This part carries the crossed shafts of a small sealed gearbox and holds its oil in any position; 50,000 are needed a year. Sizes in mm from the middle of the output axis: output bearings 47 x 8 start at ±14, with 47 x 7 seals outside them; side faces lie at ±29, with 55 spigots and four M6 on 65; a 46.5 wheel enters from the right. The worm axis is 30 above, with bearings 37 x 9 from 26 forward and 32 x 10 from 23 rearward, and a motor flange on four M6 on 46, at 40 forward. M6 foot bolts sit on 54 x 44, 40 below and 57 above, and on 71 x 44, 40 behind. The right output bearing and the rear worm bearing each have a 0.3 shim and a circlip outside them, and a 32 x 5 cap shuts the rear bore. The flange also holds four M5 motor screws on 75, at 45° to its M6; drawn back from the motor, their heads reach 0.5 behind the housing's front face. An M8x1 oil plug and a 15 x 22 rating plate go on top. Loads are 17 Nm, 760 N along the worm either way, 1000 N radially on the output shaft and 40 W of heat.

The volume pays for a pressure die with four slides, so the part is cast in aluminium A380, which also carries the heat off. Machined faces get about 0.5 mm of stock; the worm tunnel stays as cast, with 1.3° of draft.

One 47 mm bore, cut from the right, takes both output bearings in line and lets the wheel past with 0.25 mm a side. It ends at a shoulder with a 42 mm opening; a circlip groove closes the right. The rear worm bearing also sits between a shoulder and a circlip groove, which takes the rearward thrust.

The feet are hollow corner legs with 5.5 mm soles and open slots, so bolts and nuts go in from the side. Ribs in the tunnel back the top M6 of each side face. Three fins ring the drum. The flange's top thread ends 1 mm under the upper mounting face, the thinnest wall here.

CAD program (build123d, mm):

```python
"""Housing."""

from math import radians, tan
from build123d import *

CENTRES, BASE, TOP, END = 30, 40, 57, 40
STOCK, DRAFT, CORE_DRAFT, WALL = 0.5, 1, 1.3, 3
CORNER_R, ROOT_R, EDGE = 3, 0.8, 0.5  # cast corners, cast fillets, broken edges
FRONT_OD = 37
REAR_D, REAR_OD, REAR_W = 12, 32, 10  # 6201
OUT_D, OUT_OD, OUT_W = 25, 47, 8  # 16005
FRONT_AT, REAR_AT, OUT_AT = 26, 23, 14  # their inner faces
BEARING_PLAY = 0.01
END_PLAY = 0.1
SEAL_W = 7
SEAL_SUNK = 0.3
LEAD_IN, LEAD_IN_R = 0.7, 0.4  # 30 degree mouths of seal bores
REAR_CLIP_T = 1.2
REAR_GROOVE_D = 33.7
OUT_CLIP_T = 1.75
OUT_GROOVE_D = 49.5
SHIM_T = 0.3
REAR_CLIP_AT, OUT_CLIP_AT = REAR_AT + REAR_W + SHIM_T, OUT_AT + OUT_W + SHIM_T
REAR_FLOOR = REAR_AT - SHIM_T
SIDE, SPIGOT_END, SPIGOT_D, DRUM_D = 29, 31.5, 55, 58
SIDE_PCD, LUG_D, LUG_ROOT_W, SIDE_HOLE_L, SIDE_THREAD_L = 65, 11, 14, 12.5, 11
FOOT_IN, FOOT_OUT, FOOT_L, FOOT_T = 16, 28, 20, 5.5  # edges from the middle, length, thickness
SLOT_W, SLOT_X, SLOT_AT = 6.5, 22, 13  # bolts on 54 x 44
SPOT_D, SPOT_H, SPOT_STOCK = 13, 3, 0.3  # spot faces for ISO 7089 M6 washers
LEG_L, LEG_WAIST = 17, 22.5
LEG_RISE, SPLAY_OUT, SPLAY_IN = 30, 25, 17  # degrees
GUSSET_X, GUSSET_AT, GUSSET_KNEE_X, POCKET_X = 10, 16.5, 13.4, 15
WEB_T, WEB_L, WEB_NOTCH, WEB_NOTCH_W = 2.5, 30, 5, 22
DENT_W, DENT_L, DENT_R, DENT_X, DENT_AT, DENT_DEEP, DENT_LEAN = 5, 9, 1.2, 21.5, 2, 2, 16
BOSS_D, BOSS_L, BOSS_Y, BOSS_Z = 10, 12, -28.5, -23
FIN_R, FIN_PITCH, FIN_ROOT_W, FIN_TIP_W = 33, 7, 2.4, 1.8
BARREL_D, TUNNEL_D, TUNNEL_END, SHOULDER_D = 39, 32.6, 20, 42
REAR_SHOULDER_D, BACKING_X, BACKING_R = 27, 13, 8
NECK_D, NECK_BOSS_D, NECK_R, NECK_L = 44, 13.4, 10, 20
NECK_HOLE_L, NECK_THREAD_L = 14.5, 13
SCALLOP_D, SCALLOP_AT, SCALLOP_DEEP = 19, 41.5, 2.5
PAD_W, PAD_L, PAD_H, PAD_Z = 21, 47, 7, 52.5
PLUG_D = 8
PORT_Y, PORT_Z, PORT_BOSS_D, PORT_L = 13, 55.5, 17, 11
M6 = 6
M6_CORE = 5
SCREW_PCD = 46
UP = (Align.CENTER, Align.CENTER, Align.MIN)
DOWN = (Align.CENTER, Align.CENTER, Align.MAX)


def slope(angle):
    return tan(radians(angle))


def turned(*outline):
    """An outline of (radius, height) revolved about Z; a third number rounds that corner."""
    with BuildPart() as body:
        with BuildSketch(Plane.XZ) as section:
            Polygon(*[p[:2] for p in outline], align=None)
            for r, z, radius in (p for p in outline if len(p) == 3):
                fillet(section.vertices().sort_by_distance((r, z, 0))[0], radius)
        revolve(axis=Axis.Z)
    return body.part


def drafted(sketch, length, taper, radius=0):
    """A sketch extruded from its plane with draft; `radius` rounds the far end."""
    solids = []
    for face in sketch.sketch_local.faces():
        with BuildPart() as body:
            extrude(face, amount=length)
            draft(body.faces().filter_by(Plane.XY, reverse=True), Plane.XY, taper)
            if radius:
                fillet(body.faces().sort_by(Axis.Z)[-1].edges(), radius)
        solids.append(sketch.workplanes[0] * body.solid())
    return solids


def leg_outline(out, foot):
    """Side view of a leg, from the corner of the box inward; it stands `out` beyond both faces."""
    near, far = foot - out * slope(LEG_RISE), foot + LEG_L * slope(LEG_RISE)
    return [(-out, -out), (near, -out), (far, LEG_L), (LEG_L, far), (-out, near)]


LOWER_FRONT, LOWER_REAR = Pos(0, -END, -BASE), Location((0, END, -BASE), (90, 0, 0))
UPPER_FRONT, UPPER_REAR = Location((0, -END, TOP), (-90, 0, 0)), Location((0, END, TOP), (180, 0, 0))
SOLES = Plane((SLOT_X, SLOT_AT, 0), (1, 0, 0), (0, 0, 1)), Plane((SLOT_X, 0, SLOT_AT), (1, 0, 0), (0, 1, 0))


def corner(soles=SOLES):
    """Two hollow, splayed legs and the web between them, as cast. Y and Z point into the box."""
    heel, toe = (Plane((x, 0, 0), (0, 0, 1), (-1, 0, 0)) for x in (FOOT_IN + 0.3, FOOT_OUT))
    with BuildPart() as legs:
        # Inner side with its gusset, which backs the bolt pocket
        with BuildSketch(heel) as field:
            with Locations((-1, -1)):
                Rectangle(2 * END, 2 * END, align=Align.MIN)
        extrude(amount=FOOT_IN - FOOT_OUT)
        add(drafted(field, 8, 90 - SPLAY_IN))
        ridge = [(GUSSET_X, GUSSET_AT, GUSSET_AT), (GUSSET_X - 1, FOOT_L + 1, FOOT_L + 1)]
        knee = [(GUSSET_KNEE_X, y, z) for y, z in ((FOOT_T, FOOT_L - 1), (FOOT_T, FOOT_T), (FOOT_L - 1, FOOT_T))]
        ConvexPolyhedron([(heel.origin.X, y, z) for y, z in leg_outline(1, FOOT_L - 1)] + knee + ridge)
        # Outline and outer splay
        with BuildSketch(Plane.YZ.offset(GUSSET_X - 2), mode=Mode.PRIVATE) as outline:
            Polygon(*leg_outline(STOCK + 0.3, FOOT_L), align=None)
            corners = outline.vertices().sort_by_distance((0, 0, 0))
            fillet([corners[0], *corners[-2:]], CORNER_R)
        add(drafted(outline, FOOT_OUT - GUSSET_X + 2, DRAFT), mode=Mode.INTERSECT)
        with BuildSketch(toe, mode=Mode.PRIVATE) as splay:
            with Locations((FOOT_L / 2 + 0.5, FOOT_L / 2 + 0.5)):
                Rectangle(2 * END, 2 * END, 45, (Align.MIN, Align.CENTER))
        add(drafted(splay, FOOT_OUT - LEG_WAIST, 90 - SPLAY_OUT), mode=Mode.SUBTRACT)
        # Room for an M6 nut or bolt head to turn on its washer
        with BuildSketch(toe, mode=Mode.PRIVATE) as pocket:
            Polygon(*leg_outline(WALL - FOOT_T - SPOT_STOCK, FOOT_L), align=None)
            offset(amount=-WALL)
            fillet(pocket.vertices(), CORNER_R / 2)
        add(drafted(pocket, FOOT_OUT - POCKET_X, 3 * DRAFT, ROOT_R), mode=Mode.SUBTRACT)
        with BuildSketch(*[sole.offset(-1) for sole in soles]):
            r = SLOT_W / 2
            Circle(r)
            Polygon((0, r), (0, -r), (7, -r - 0.2), (7, r + 0.2), align=None)
        extrude(amount=FOOT_T + 2, mode=Mode.SUBTRACT)
        mirror(about=Plane.YZ)
        # Web on the diagonal
        with BuildSketch(Plane.XY.rotated((45, 0, 0))):
            half = [(WEB_NOTCH_W / 2, WEB_NOTCH), (FOOT_IN, 1.5), (FOOT_IN, WEB_L)]
            Polygon(*half, *[(-x, y) for x, y in reversed(half)], align=None)
        extrude(amount=WEB_T / 2, both=True)
    return legs.part


def spot_faces(soles=SOLES):
    """Flat seats behind a corner's bolt slots, cut from the side"""
    with BuildPart() as spots:
        with BuildSketch(*[sole.offset(FOOT_T) for sole in soles]):
            SlotCenterPoint((SPOT_D / 2, 0), (0, 0), SPOT_D)
        extrude(amount=SPOT_H)
        mirror(about=Plane.YZ)
    return spots.part


def leg_dents(out=0.5):
    """The shallow recesses on top of both lower front legs; they open toward the motor."""
    back = Plane((0, -END, FOOT_L - BASE), (1, 0, 0), (0, -slope(LEG_RISE), 1))
    lean, w = DENT_L * slope(DENT_LEAN), DENT_W / 2
    with BuildPart() as dents:
        with BuildSketch(back) as dent:
            with Locations((DENT_X, DENT_AT)):
                Polygon((-w, 0), (w, 0), (w - lean, DENT_L), (-w - lean, DENT_L), align=None)
            fillet(dent.vertices(), DENT_R)
            mirror(about=Plane.YZ)
        extrude(amount=DENT_DEEP, dir=(0, 1, 0))
        extrude(dent.sketch, amount=out, dir=(0, -1, 0))
    return dents.part


def neck():
    """Carries the flange, with a boss round each of its screws; Z points to the motor"""
    face, reach = END + STOCK, (SCREW_PCD + NECK_BOSS_D) / 2 + 1
    root = face - NECK_L
    with BuildPart() as body:
        with BuildSketch(Plane.XY.offset(root)) as outline:
            Circle(NECK_D / 2)
            with PolarLocations(SCREW_PCD / 2, 4):
                Circle(NECK_BOSS_D / 2)
            fillet(outline.vertices().sort_by_distance((0, 0, 0))[:8], NECK_R)
        add(drafted(outline, NECK_L, 2 * DRAFT))
        add(turned((BARREL_D / 2, root), (reach, root), (reach, root + WALL)), mode=Mode.SUBTRACT)
        # The bosses stay within the side faces and the top mounting face
        with Locations((0, TOP + STOCK - CENTRES)):
            Box(2 * SIDE, 2 * reach, 2 * END, align=(Align.CENTER, Align.MAX, Align.MIN), mode=Mode.INTERSECT)
    return body.part


def housing_blank():
    """The outside of the casting with its stock. X is the output axis; the motor is toward -Y."""
    drum_r, drum_end = DRUM_D / 2, SPIGOT_END + STOCK
    end_r = drum_r - drum_end * slope(1.5 * DRAFT)
    with BuildPart() as boss:  # undrilled boss on the front web
        with Locations(Location((0, BOSS_Y, BOSS_Z), (-90, 0, 0))):
            add(turned((0, 0), (BOSS_D / 2, 0, EDGE), (BOSS_D / 2 + BOSS_L * slope(3 * DRAFT), BOSS_L), (0, BOSS_L)))
        split(bisect_by=Plane.XY.rotated((45, 0, 0)))
    with BuildPart() as lugs:  # four on each side face
        with BuildSketch(Plane.YZ) as lug:
            with PolarLocations(SIDE_PCD / 2, 4):
                Circle(LUG_D / 2)
                Polygon((0, -LUG_D / 2), (0, LUG_D / 2), (-M6, LUG_ROOT_W / 2), (-M6, -LUG_ROOT_W / 2), align=None)
        add(drafted(lug, SIDE + STOCK, DRAFT))
        with Locations(Plane.YZ):
            add(turned((OUT_OD / 2, 0), (END, 0), (END, FOOT_IN), (OUT_OD / 2, FOOT_IN - WALL)), mode=Mode.SUBTRACT)
        mirror(about=Plane.YZ)
    legs = corner()
    with BuildPart() as blank:
        # Drum round the wheel
        with Locations(Plane.YZ):
            add(turned((0, -drum_end), (end_r, -drum_end), (drum_r, 0), (end_r, drum_end), (0, drum_end)))
        # Barrel round the worm
        with Locations(Plane((0, END + STOCK, CENTRES), z_dir=(0, -1, 0))):
            barrel_l = 2 * END - NECK_L + 2 * WALL
            Cone(BARREL_D / 2, BARREL_D / 2 + barrel_l * slope(DRAFT), barrel_l, align=UP)
        fillet(blank.edges(Select.NEW), ROOT_R)
        # Lower legs
        with Locations(LOWER_FRONT, LOWER_REAR):
            add(legs)
        fillet(blank.edges(Select.NEW), ROOT_R)
        add(lugs.part)
        fillet(blank.edges(Select.NEW), ROOT_R)
        add(boss.part)
        add(TO_MOTOR * neck())
        # Upper legs
        add(UPPER_REAR * legs)
        add(UPPER_FRONT * corner(SOLES[1:]))
        # Pad for the rating plate and boss for the oil plug
        with BuildSketch(Plane.XY.offset(PAD_Z - PAD_H)) as pad:
            RectangleRounded(PAD_W, PAD_L, CORNER_R)
        add(drafted(pad, PAD_H, 4 * DRAFT, ROOT_R))
        with BuildSketch(Plane((0, PORT_Y, PORT_Z - PAD_H))) as port:
            Circle(PORT_BOSS_D / 2)
        add(drafted(port, PAD_H, 4 * DRAFT, ROOT_R))
        fillet(blank.edges(Select.NEW), ROOT_R)
        # Cooling fins round the drum
        with Locations(*[Plane.YZ.offset(i * FIN_PITCH) for i in (-1, 0, 1)]):
            root, tip = FIN_ROOT_W / 2, FIN_TIP_W / 2
            add(turned((end_r, -root), (FIN_R, -tip, EDGE), (FIN_R, tip, EDGE), (end_r, root)))
    return blank.part


def worm_tunnel():
    """The cored room round the worm, along Z toward the motor; it stays as cast."""
    mouth = TUNNEL_D / 2 + (TUNNEL_END + END) * slope(CORE_DRAFT)
    flare = (TUNNEL_END + BACKING_R) * slope(CORE_DRAFT)
    with BuildPart() as tunnel:
        add(turned((0, -TUNNEL_END), (TUNNEL_D / 2, -TUNNEL_END, ROOT_R), (mouth, END), (0, END)))
        # A rib on each side keeps a full wall behind the top M6 of the side face
        with Locations((0, SIDE_PCD / 2 - CENTRES)), PolarLocations(BACKING_X + BACKING_R, 2):
            add(turned((0, -TUNNEL_END), (BACKING_R + flare, -TUNNEL_END), (BACKING_R, BACKING_R, CORNER_R), (0, BACKING_R)),
                mode=Mode.SUBTRACT)
    return tunnel.part


def seat(d, floor, mouth):
    """A bearing or seal bore along Z with a lead-in at its mouth."""
    r = (d + BEARING_PLAY) / 2
    return turned((0, floor), (r, floor), (r, mouth - LEAD_IN), (r + LEAD_IN_R, mouth), (0, mouth))


def ring(bore, outside, width, z=0):
    return turned((bore / 2, z), (outside / 2, z), (outside / 2, z + width), (bore / 2, z + width))


TO_MOTOR, TO_REAR = Location((0, 0, CENTRES), (90, 0, 0)), Location((0, 0, CENTRES), (-90, 0, 0))
TO_RIGHT, TO_LEFT = Rot(0, 90, 0), Rot(0, -90, 0)
OUT_SEAL_AT = SPIGOT_END - SEAL_SUNK - SEAL_W

with BuildPart() as housing:
    add(housing_blank())
    with Locations((0, 0, -BASE)):
        Box(2 * SPIGOT_END, 2 * END, BASE + TOP, align=UP, mode=Mode.INTERSECT)
    with PolarLocations(0, 2):
        add(leg_dents(), mode=Mode.SUBTRACT)
    with Locations(LOWER_FRONT, LOWER_REAR, UPPER_REAR):
        add(spot_faces(), mode=Mode.SUBTRACT)
    add(UPPER_FRONT * spot_faces(SOLES[1:]), mode=Mode.SUBTRACT)
    # Side faces with spigot, seal seat and four M6
    with Locations(TO_RIGHT, TO_LEFT):
        add(ring(SPIGOT_D, 2 * END, WALL, SIDE), mode=Mode.SUBTRACT)
        add(seat(OUT_OD, OUT_SEAL_AT, SPIGOT_END), mode=Mode.SUBTRACT)
        with Locations((0, 0, SIDE)), PolarLocations(SIDE_PCD / 2, 4):
            Cylinder(M6 / 2, SIDE_THREAD_L, align=DOWN, mode=Mode.SUBTRACT)
            Cylinder(M6_CORE / 2, SIDE_HOLE_L, align=DOWN, mode=Mode.SUBTRACT)
    # Wheel bore: a shoulder on the left, a circlip on the right
    with Locations(TO_RIGHT):
        Cylinder(SHOULDER_D / 2, 2 * SIDE, mode=Mode.SUBTRACT)
        add(seat(OUT_OD, -OUT_AT - OUT_W, SPIGOT_END), mode=Mode.SUBTRACT)
        add(ring(OUT_D, OUT_GROOVE_D, OUT_CLIP_T + END_PLAY, OUT_CLIP_AT), mode=Mode.SUBTRACT)
    # Worm bores and the flange's four M6; the top one has 1 of wall under the mounting face
    with Locations(TO_MOTOR):
        add(worm_tunnel(), mode=Mode.SUBTRACT)
        add(seat(FRONT_OD, FRONT_AT - END_PLAY, END), mode=Mode.SUBTRACT)
        with Locations((0, 0, END)), PolarLocations(SCREW_PCD / 2, 4):
            Cylinder(M6 / 2, NECK_THREAD_L, align=DOWN, mode=Mode.SUBTRACT)
            Cylinder(M6_CORE / 2, NECK_HOLE_L, align=DOWN, mode=Mode.SUBTRACT)
        # Scallops let the upper motor screws draw back below the motor face
        with Locations((0, 0, END)), PolarLocations(SCALLOP_AT, 2, 45, 180):
            Cylinder(SCALLOP_D / 2, SCALLOP_DEEP, align=DOWN, mode=Mode.SUBTRACT)
    # The rear bearing lies between a shoulder and a circlip
    with Locations(TO_REAR):
        add(seat(REAR_OD, REAR_FLOOR, END), mode=Mode.SUBTRACT)
        add(ring(0, REAR_SHOULDER_D, REAR_W, TUNNEL_END - 1), mode=Mode.SUBTRACT)
        add(ring(REAR_D, REAR_GROOVE_D, REAR_CLIP_T + END_PLAY, REAR_CLIP_AT), mode=Mode.SUBTRACT)
    # Oil port M8x1
    with Locations((0, PORT_Y, PORT_Z)):
        Hole(PLUG_D / 2, PORT_L)

result = housing.part
```
